This base carries a welding carriage's rollers and drive; 200 a year, amid spatter. Datum: track middle, x across, y along, in mm. Each roller pushes sideways with 420 N, 22 below mid-thickness. The housing is 208 × 243, x from -84, y from -125, with M5 screws at (-34,-117), (94,-117), (70,110), (-40,110). Drive block: M5 at (-20,35), (35,20), (35,59); 4 mm dowels at (-19,72), (37,42). Its 33 mm pinion at (12,36) and a 7 mm arm, x -13 to -6, y 31 to 83, pass through. Gearmotor: 44 mm foot at (-19.8,-1.9), M4 on a 24 square; 50.5 high under 47.5 of headroom, its shaft 49.5 high under 46; its motor, along y -27.9, hangs 1.5 below the foot. Crank bushes, 14 mm: (-71.7,-89.9), (-71.7,29.1), (64,-100), (64,19). Pins, 6 mm: (30,-112), (30,80), (64,-82), (82,19), (4,-70), (94,79); 8 mm: (-58.7,-11.9). M8 plunger: (-58.7,-53.9). Guards: M4 at x ±61, ±77, y -121, 66. M6 access: (-32,94).

Everything that must stay in line sits in one plate, so it is milled from 8 mm 6061, with all holes made in one set-up, and anodised.

The two roller pairs bend it with 2 × 420 N × 22 mm = 18.5 N m. Across the weakest line, beside the pinion's opening, about 144 mm of full section is left, which gives 12 MPa.

The gearmotor is 3 mm too tall for its headroom, and its shaft 3.5 mm. A seat 4 mm deep sinks it and leaves 1 mm above the motor and 0.5 mm above the shaft; the seat also centres the foot. The motor hangs lower still, so a 34 mm wide trough, 6 mm deep, clears it by 0.5 mm and keeps a 2 mm floor against spatter.

A 35 mm round opening lets the pinion turn, and a slot 9 mm wide is there for its arm. A wall at x -13 would be flush with the arm's side, and the arm could catch on the plate as it swings down. So that wall stands at x -13.5, which leaves 0.5 mm free on this side and 1.5 mm on the other. Between the slot and the countersink at (-20,35), 0.9 mm of plate is left at the underside, and more above. Housing, block and motor screws are countersunk from below, so their heads do not hang over the track.

The part in FreeCAD (millimetres):

```python
"""Chassis."""

import FreeCAD as App
import Part
from FreeCAD import Vector
from math import cos, radians, sin

CLEAR = {3: 3.4, 4: 4.5, 5: 5.5, 6: 6.6}
SINK = {4: 9, 5: 11.2, 6: 13.5}
EDGE, LEAD_IN = 0.8, 0.4  # chamfers of milled outlines and of fitted bores
PRESS = 0.02  # the hole that grips an m6 dowel pin is so much under it, and that of a bush one and a half times as much


class Holes:
    """One line of a hole table: mouths on the face, and the depth of the full size."""

    def __init__(self, name, d, at, depth, kind="clear", sink=0):
        self.name = name
        self.d = d
        self.at = at
        self.depth = depth
        self.kind = kind  # clear, tap or ream
        self.sink = sink


def polar(r, angle):
    return r * cos(radians(angle)), r * sin(radians(angle))


def beside(at, r, angle):
    return tuple(a + b for a, b in zip(at, polar(r, angle)))


MODULE = 1.5
HOLE_X = 30
RACK_LINE_X = -3.2
BODY_X0, BODY_X1, BODY_Y0, BODY_Y1, BODY_R = -84, 124, -125, 118, 6
CHASSIS_T = 8
ROLLER_X = 64
ROLLERS_Y = (-92, 27)
THROW = 8
CRANK_PAST = 15
NEAR_CRANKS = [beside((-ROLLER_X, y), -THROW, -CRANK_PAST) for y in ROLLERS_Y]
FAR_CRANKS = [(ROLLER_X, y - THROW) for y in ROLLERS_Y]
BUSH_D = 14
PIN_D = 6
LINK_PIN = (13, 78)
LINK_PIN_D = 8
LINK_DETENT = (13, 36)
LINK_PIN_AT, LINK_DETENT_AT = ((NEAR_CRANKS[0][0] + x, NEAR_CRANKS[0][1] + y) for x, y in (LINK_PIN, LINK_DETENT))
PLUNGER_D = 8
SPRING_ARM_L = 30
SPRING_STOP_AT = 18
SPRING_ARM_ANGLES = (90, 0)
SPRING_SPAN = 60
SPRING_STOPS, SPRING_PINS = ([beside(at, r, angle) for at, angle in zip(FAR_CRANKS, SPRING_ARM_ANGLES)] for r in (SPRING_STOP_AT, SPRING_ARM_L))
SPRING_POSTS = [beside(at, SPRING_SPAN, angle + 90) for at, angle in zip(SPRING_PINS, SPRING_ARM_ANGLES)]
GUARD_W = 8
GUARD_X = 69
GUARD_SCREWS = 8
GUARDS_AT = [(s * GUARD_X, y) for y in (BODY_Y0 + GUARD_W / 2, ROLLERS_Y[1] + 39) for s in (-1, 1)]
STOP_PINS_Y = (-112, 80)
PINION_TEETH, WHEEL_TEETH, MOTOR_TEETH, MOTOR_ANGLE = 20, 44, 22, -130
PINION_R = MODULE * PINION_TEETH / 2
MESH_PLAY = 0.2  # the pinion stands so far off the rack's pitch line, for the tolerance of the extruded rail
DRIVE_X, DRIVE_Y = RACK_LINE_X + PINION_R + MESH_PLAY, 36
MOTOR_X, MOTOR_Y = beside((DRIVE_X, DRIVE_Y), MODULE * (WHEEL_TEETH + MOTOR_TEETH) / 2, MOTOR_ANGLE)
GEARBOX_D = 52
GEARBOX_FOOT_D = 44
WORM_OFFSET = 26
MOTOR_SEAT = 4
MOTOR_L = 95
MOTOR_SCREWS = [(x, y) for x in (-12, 12) for y in (-12, 12)]
TROUGH_W = 34
TROUGH_H = 6
MOTOR_TROUGH = (MOTOR_X + GEARBOX_D / 2 - 2, MOTOR_X + GEARBOX_D / 2 + MOTOR_L + 2,
                MOTOR_Y - WORM_OFFSET - TROUGH_W / 2, MOTOR_Y - WORM_OFFSET + TROUGH_W / 2, 4.1)
WELL_D = 35
ARM_ROOM_X = (-13.5, -4.5)  # the arm, from -13 to -6, is free of both walls
ARM_ROOM_Y = (27.5, 86)
BLOCK_SCREWS, BLOCK_DOWELS = [(-20, 35), (35, 20), (35, 59)], [(-19, 72), (37, 42)]
POSTS_FRONT = (-34, 94)
POSTS_BACK = (70, -40)
POST_W = 16
POSTS = [(x, BODY_Y0 + POST_W / 2) for x in POSTS_FRONT] + [(x, BODY_Y1 - POST_W / 2) for x in POSTS_BACK]
CHASSIS_HOUSING_HOLES = Holes("housing screws", CLEAR[5], POSTS, CHASSIS_T, sink=SINK[5])
CHASSIS_BLOCK_HOLES = Holes("drive block screws", CLEAR[5], BLOCK_SCREWS, CHASSIS_T, sink=SINK[5])
CHASSIS_MOTOR_HOLES = Holes("gearmotor screws", CLEAR[4], [(MOTOR_X + x, MOTOR_Y + y) for x, y in MOTOR_SCREWS], CHASSIS_T - MOTOR_SEAT, sink=SINK[4])
CHASSIS_HOLES = [CHASSIS_HOUSING_HOLES, CHASSIS_BLOCK_HOLES, CHASSIS_MOTOR_HOLES,
                 Holes("guard screws", 4, [(x + dx, y) for x, y in GUARDS_AT for dx in (-GUARD_SCREWS, GUARD_SCREWS)], CHASSIS_T, "tap"),
                 Holes("crank bushes", BUSH_D, NEAR_CRANKS + FAR_CRANKS, CHASSIS_T, "ream"),
                 Holes("stop pins and spring posts", PIN_D - PRESS, [(HOLE_X, y) for y in STOP_PINS_Y] + SPRING_STOPS + SPRING_POSTS, CHASSIS_T, "ream"),
                 Holes("link stop", LINK_PIN_D - PRESS, [LINK_PIN_AT], CHASSIS_T, "ream"),
                 Holes("ball plunger", PLUNGER_D, [LINK_DETENT_AT], CHASSIS_T, "tap"),
                 Holes("dowels", 4 - PRESS, BLOCK_DOWELS, CHASSIS_T, "ream")]
BAR_Y = 94
FEED_X = 12
KEY_X = -44
KEY_SCREW_AT = (FEED_X + KEY_X, BAR_Y)
ACCESS_HOLE = Holes("plug under the key screw", 6, [KEY_SCREW_AT], CHASSIS_T, "tap")  # the crossbar's drag is set through it


def drill(part, *table):
    """Cuts the lines of a hole table out of the part, from its underside up."""
    tools = []
    for h in table:
        mouth = h.sink
        if h.kind == "ream" and h.d > 7:
            mouth = h.d + 2 * LEAD_IN
        for x, y in h.at:
            tools.append(Part.makeCylinder(h.d / 2, h.depth, Vector(x, y, 0)))
            if mouth:
                tools.append(Part.makeCone(mouth / 2, h.d / 2 - 0.1, (mouth - h.d) / 2 + 0.1, Vector(x, y, 0)))
    return part.cut(tools)


def block(x0, x1, y0, y1, r, z0, z1):
    """A block with rounded upright edges."""
    box = Part.makeBox(x1 - x0, y1 - y0, z1 - z0, Vector(x0, y0, z0))
    uprights = [e for e in box.Edges if abs(e.CenterOfMass.z - (z0 + z1) / 2) < 1e-3]
    return box.makeFillet(r, uprights)


def slab(x0, x1, y0, y1, r, z0, z1, edge=EDGE):
    """A block with chamfered rims."""
    part = block(x0, x1, y0, y1, r, z0, z1)
    rims = [e for e in part.Edges if min(abs(e.CenterOfMass.z - z) for z in (z0, z1)) < 1e-3]
    return part.makeChamfer(edge, rims)


def well():
    """The opening in which the pinion and its shift arm move."""
    pinion_room = Part.makeCylinder(WELL_D / 2, CHASSIS_T, Vector(DRIVE_X, DRIVE_Y, 0))
    arm_room = block(*ARM_ROOM_X, *ARM_ROOM_Y, 3.2, 0, CHASSIS_T)
    return pinion_room.fuse(arm_room).removeSplitter()


part = slab(BODY_X0, BODY_X1, BODY_Y0, BODY_Y1, BODY_R, 0, CHASSIS_T)
part = part.cut(Part.makeCylinder(GEARBOX_FOOT_D / 2 + 0.05, MOTOR_SEAT, Vector(MOTOR_X, MOTOR_Y, CHASSIS_T - MOTOR_SEAT)))
part = part.cut(block(*MOTOR_TROUGH, CHASSIS_T - TROUGH_H, CHASSIS_T))
part = part.cut(well())
part = drill(part, *CHASSIS_HOLES, ACCESS_HOLE)

result = part.removeSplitter()
Part.show(result)
```
